This lever carries a driven wheel and a front castor of an indoor serving robot and lets them follow uneven floors, swinging 3.75° each way. Take the wheel axle's centre as datum, x to the rear and y up, in mm. The lever pivots at (-120, 57.5) on a 10 mm pin in 12 mm bushes, inside a bracket 26.8 wide. A shock absorber's fork with a 6.6 slot and an 8 mm pin holds it at (107, -22.5) and pushes down with 34 N.

The 20 mm axle has a flat 8 below its centre. A 50 × 20 bar presses on that flat with two M6 screws, 32 apart, at 7.5 kN each. The castor's plate lies under y 23.5, with M6 screws at x -165 and -189. Either wheel may take 450 N, the tyre runs 52 mm to one side, the castor swivels 64 mm to the other with 20 mm trail, and the motor's torque peaks at 15 N m. We need 6,000 a year.

The clamp, not the wheel load, sets the material. Two screws of 7.5 kN bend the crown over the axle: 7.5 kN × 16 mm on a section 20 wide and 17 high is about 125 MPa, held for life. I forge it in 6061 and age it to T6, as a die casting would be brittle there.

The axle enters a 20.1 mm saddle from below. The clamp face is milled 7.2 below the centre, so the bar meets the flat 0.8 mm before it could touch the lever, and all the preload reaches the axle.

At the pivot, 450 N × 120 mm gives 54 N m. The 24 mm wide hub, less its 12 mm hole, sees about 26 MPa. The tail carries only the shock absorber, so it thins to a 6 mm web that enters the fork. The tyre's offset twists the beam with 23 N m, about 12 MPa. Ahead of the pivot the castor twists it more: swivelled away from the lever it stands 84 mm out, and 450 N there gives 38 N m, about 18 MPa on a section 20 wide and 24 high. The shape is symmetric about its middle plane, so one forging fits both sides.

The model, in CadQuery:

```python
"""Rocker, drawn about the axle's centre: x to the rear, y up, z across."""

import math
import cadquery as cq

DRAFT = math.tan(math.radians(1))
TAP_DRILL = {3: 2.5, 4: 3.3, 5: 4.2, 6: 5}
CHASSIS_Z = 104
CHASSIS_T = 4
CHASSIS_UNDER = CHASSIS_Z - CHASSIS_T
TYRE_D = 165
AXLE_Z = TYRE_D / 2
AXLE_D = 20
AXLE_FLAT = 8
ROCKER_W = 20
ROCKER_WEB = 6
HUB_W = 24
BUSH_D = 12
PIVOT = (-120, 140)
EYE = (107, 60)
EYE_D = 8
CLAMP = (50, 20, 0)
CLAMP_PITCH = 32
CROWN = 27
ARM_T, ARM_Y, ARM_PAD, ARM_PITCH = 6, -177, 42, 24  # the castor arm, under the rocker's nose
SIDES = (-1, 1)


def oblong(w, h, r, x=0, y=0):
    return [(x - w / 2, y - h / 2, r), (x + w / 2, y - h / 2, r), (x + w / 2, y + h / 2, r), (x - w / 2, y + h / 2, r)]


def outline(corners, inset=0, z=0):
    """The wire through counter-clockwise corners (x, y, radius) at height z, with its edges moved in by inset."""
    n, edges, ends = len(corners), [], []
    points = [cq.Vector(x, y, z) for x, y, _ in corners]
    for k, p in enumerate(points):
        a, b = (p - points[k - 1]).normalized(), (points[(k + 1) % n] - p).normalized()
        turn = math.atan2(a.cross(b).z, a.dot(b))
        p = p + (b - a) * (inset / math.sin(turn))
        r = corners[k][2] - math.copysign(1, turn) * inset
        reach = r * math.tan(abs(turn) / 2)
        ends.append((p - a * reach, p + (b - a).normalized() * (r / math.cos(turn / 2) - r), p + b * reach))
    for k, (start, mid, end) in enumerate(ends):
        edges.append(cq.Edge.makeThreePointArc(start, mid, end))
        edges.append(cq.Edge.makeLine(end, ends[(k + 1) % n][0]))
    return cq.Wire.assembleEdges(edges)


def body(plan, height, inset):
    """A drafted solid on the XY plane, its top moved in by inset."""
    return cq.Workplane(obj=cq.Solid.makeLoft([outline(plan), outline(plan, inset, height)], True))


def tapped(at, size, thread, drilled):
    """A tapped hole up along y, with its drilled depth and point."""
    r = TAP_DRILL[size] / 2
    return (
        cq.Workplane("XY", origin=at)
        .polyline([(0, 0), (size / 2, 0), (size / 2, thread), (r, thread), (r, drilled), (0, drilled + 0.6 * r)])
        .close()
        .revolve(360, (0, 0, 0), (0, 1, 0))
    )


ROCKER_PIVOT, ROCKER_EYE = (PIVOT[0], PIVOT[1] - AXLE_Z), (EYE[0], EYE[1] - AXLE_Z)
CLAMP_FACE, NOSE_FACE, FORGE_STOCK = 0.8 - AXLE_FLAT, CHASSIS_UNDER + ARM_T - AXLE_Z, 1.5  # both milled with the saddle; the clamp bears on the axle 0.8 before it meets the rocker
ROCKER_FACES = [(0, CLAMP[0] + 10, CLAMP_FACE), (ARM_Y, ARM_PAD + 10, NOSE_FACE)]  # middle, length, height
SADDLE_D = AXLE_D + 0.1
ROCKER_TAPS = [((x + s * pitch / 2, face, 0), 6, deep, deep + 3) for (x, _, face), pitch, deep in zip(ROCKER_FACES, (CLAMP_PITCH, ARM_PITCH), (16, 12)) for s in SIDES]


def rocker_forging():
    (px, py), (ex, ey) = ROCKER_PIVOT, ROCKER_EYE
    clamp, nose, tip, heel = CLAMP_FACE - FORGE_STOCK, NOSE_FACE - FORGE_STOCK, ARM_Y - ARM_PAD / 2, ARM_Y + ARM_PAD / 2
    pad = CLAMP[0] / 2 + 2
    beam = [(tip, nose, 2), (heel, nose, 2), (heel + 4, nose + 10, 5), (px, py - 12, 30), (-52, 32, 20), (-pad, clamp, 3), (pad, clamp, 3), (pad, CROWN, 12), (-17, CROWN, 20), (-38, 53, 30), (px, py + 13, 20), (tip, nose + 20, 6)]
    tail = [(pad - 5, -4, 1), (42, -4, 20), (ex - 24, ey - 9, 20), (ex + 9, ey - 9, 8), (ex + 9, ey + 9, 8), (ex - 20, ey + 9, 16), (44, 12, 20), (pad - 5, 12, 1)]
    boss = cq.Solid.makeCone(25 / 2, 25 / 2 - HUB_W / 2 * 3 * DRAFT, HUB_W / 2, cq.Vector(px, py, 0))
    half = (
        body(beam, ROCKER_W / 2, 0.5)
        .faces(">Z")
        .edges()
        .fillet(1)
        .union(body(tail, ROCKER_WEB / 2, 0.2))
        .union(cq.Workplane(obj=boss))
    )
    return half.union(half.mirror("XY"))


rocker = rocker_forging()
for x, length, face in ROCKER_FACES:
    rocker = rocker.cut(cq.Workplane("XY").box(length, 100, 2 * HUB_W).translate((x, face - 50, 0)))

saddle = outline(oblong(SADDLE_D, 60, SADDLE_D / 2 - 0.01, y=SADDLE_D / 2 - 30))
rocker = rocker.cut(cq.Workplane("XY").add(saddle).toPending().extrude(HUB_W, both=True))
for hole in ROCKER_TAPS:
    rocker = rocker.cut(tapped(*hole))

for at, d in ((ROCKER_PIVOT, BUSH_D), (ROCKER_EYE, EYE_D)):  # both H7
    rocker = rocker.cut(cq.Workplane("XY").pushPoints([at]).circle(d / 2).extrude(HUB_W, both=True))

result = rocker
```
